Bracket that holds a camera column in the bow end of a boat's electronics tub.

- Datum: top of the tub's floor, on the centreline, at the outside of the front wall.
- The column pivots 129 mm up and 34 mm behind the datum. With its friction discs and two metal pivot plates it is 65.6 mm wide. It is 56 mm deep, its foot is a half round about the pivot, and it leans from 10 degrees aft to 45 degrees forward.
- Each plate is fixed by two M4 screws from outside, 20 mm above the pivot, 33 mm behind it and 19 mm ahead. The plate reaches 39 mm behind the pivot, 25 mm ahead, 26 mm above and 24 mm below.
- The front wall is 2.4 mm thick. From 83.7 mm up it has a notch 78.2 mm wide.
- Below the notch a glue flange stands inside the wall on the centreline, 6 mm wide. It reaches 13 mm behind the datum and 82 mm above the floor, so the bracket's foot must be open in front and below to slide over it.
- Cable glands begin 82 mm behind the datum. At floor level there is room 58 mm to each side.
- A network cable with its 11.7 x 8 mm plug comes down past the column and goes aft, 39 mm above the floor.
- The floor takes M3 screws from below.
- Load: 50 N on the camera, 286 mm above the floor, any direction.
- Spray and sun. One a year.

The shove gives 50 N x 286 mm = 14.3 N m at the floor. Four M3 inserts, 48 mm apart along the boat and 96 mm across, see 14.3 / (2 x 0.048) = 149 N each from a push along the boat, and about 167 N at worst from a slanting one. The foot spreads to 55 mm each side for that stance, within the room.

Two cheeks, 6 mm thick and 78 mm deep, hold the pivot plates. The hinge rubs on the metal plates, so the bracket itself doesn't wear. The cheeks fill the wall's notch with 0.3 mm to spare each side.

It is printed in PETG lying on its back, so the layers run up the cheeks and the shove doesn't peel them apart. A 4 mm back wall joins the cheeks.

A shelf closes the notch below the column. Its 20 mm hole passes the plug, and another in the back wall leads the cable aft. The hollow foot between them has room for a loop of slack.

The model, in CadQuery:

```python
"""Clevis, drawn in the boat's coordinates: X forward, Y to port, Z up. The brief's datum lies at (316, 0, 339)."""

import cadquery as cq

BAR = 15
BEAM_Z = 311.5
RAIL_TOP = BEAM_Z + 1.5 * BAR
TUB_X = (-282, 316)
TUB_WALL = 2.4
FLOOR_THICK = 5
FLOOR = RAIL_TOP + FLOOR_THICK
PIVOT_X = 282
HEIGHT_PIVOT_Z = 468
COLUMN_WIDTH = 54
DISC_SET = 0.8
PIVOT_PLATE_THICK = 5
CHEEK_IN = COLUMN_WIDTH / 2 + DISC_SET + PIVOT_PLATE_THICK
CHEEK_OUT = CHEEK_IN + 6
CLEVIS_BACK, CLEVIS_SHELF, CLEVIS_TOP = 238, 427, 504
SHELF_THICK, SHELF_HOLE = 4, (PIVOT_X + 6, 20)  # x, diameter: the camera's plug passes it
CHEEK_SCREWS = ((-33, 20), (19, 20))  # from the pivot
CHEEK_HOLE = (306, 439, 4)  # x, z, diameter: for a tie on the camera's cable
CLEVIS_SCREWS = [(x, s * 48) for x in (250, 298) for s in (-1, 1)]
M4_CLEAR = 4.5


def block(x0, x1, y0, y1, z0, z1):
    return cq.Workplane("XY", origin=(x0, y0, z0)).box(x1 - x0, y1 - y0, z1 - z0, centered=False)


def insert_hole(at, d):
    """For a brass heat-set insert, with room for the screw's tip under it."""
    return cq.Workplane("XY", origin=at).circle((d + 1) / 2).extrude(2 * d + 1.5)


front, shelf = TUB_X[1], CLEVIS_SHELF
inside = front - TUB_WALL - 0.4

clevis = (
    cq.Workplane("XZ")
    .polyline([
        (CLEVIS_BACK, FLOOR),
        (inside, FLOOR),
        (inside, shelf - SHELF_THICK),
        (front, shelf - SHELF_THICK),
        (front, CLEVIS_TOP),
        (CLEVIS_BACK, CLEVIS_TOP),
    ])
    .close()
    .extrude(CHEEK_OUT, both=True)
    .edges(">X and >Z")
    .fillet(18)
)
foot = (
    cq.Workplane("YZ", origin=(CLEVIS_BACK, 0, 0))
    .polyline([
        (-55, FLOOR),
        (55, FLOOR),
        (55, FLOOR + 10),
        (CHEEK_OUT, FLOOR + 22),
        (-CHEEK_OUT, FLOOR + 22),
        (-55, FLOOR + 10),
    ])
    .close()
    .extrude(inside - CLEVIS_BACK - 4)
)
clevis = (
    clevis.union(foot)
    .cut(block(CLEVIS_BACK + 4, front, -CHEEK_IN, CHEEK_IN, shelf, CLEVIS_TOP))
    .cut(block(CLEVIS_BACK + 4, front, 4 - CHEEK_OUT, CHEEK_OUT - 4, FLOOR, shelf - SHELF_THICK))
)

cheek_screws = (
    cq.Workplane("XZ")
    .pushPoints([(PIVOT_X + u, HEIGHT_PIVOT_Z + v) for u, v in CHEEK_SCREWS])
    .circle(M4_CLEAR / 2)
    .extrude(50, both=True)
)
cheek_hole = (
    cq.Workplane("XZ")
    .center(CHEEK_HOLE[0], CHEEK_HOLE[1])
    .circle(CHEEK_HOLE[2] / 2)
    .extrude(50, both=True)
)
clevis = clevis.cut(cheek_screws).cut(cheek_hole)

for x, y in CLEVIS_SCREWS:
    clevis = clevis.cut(insert_hole((x, y, FLOOR), 3))

shelf_hole = (
    cq.Workplane("XY", origin=(SHELF_HOLE[0], 0, shelf))
    .circle(SHELF_HOLE[1] / 2)
    .extrude(-SHELF_THICK)
)
back_hole = cq.Workplane("YZ", origin=(CLEVIS_BACK, 0, 378)).circle(20 / 2).extrude(4)

result = clevis.cut(shelf_hole).cut(back_hole)
```
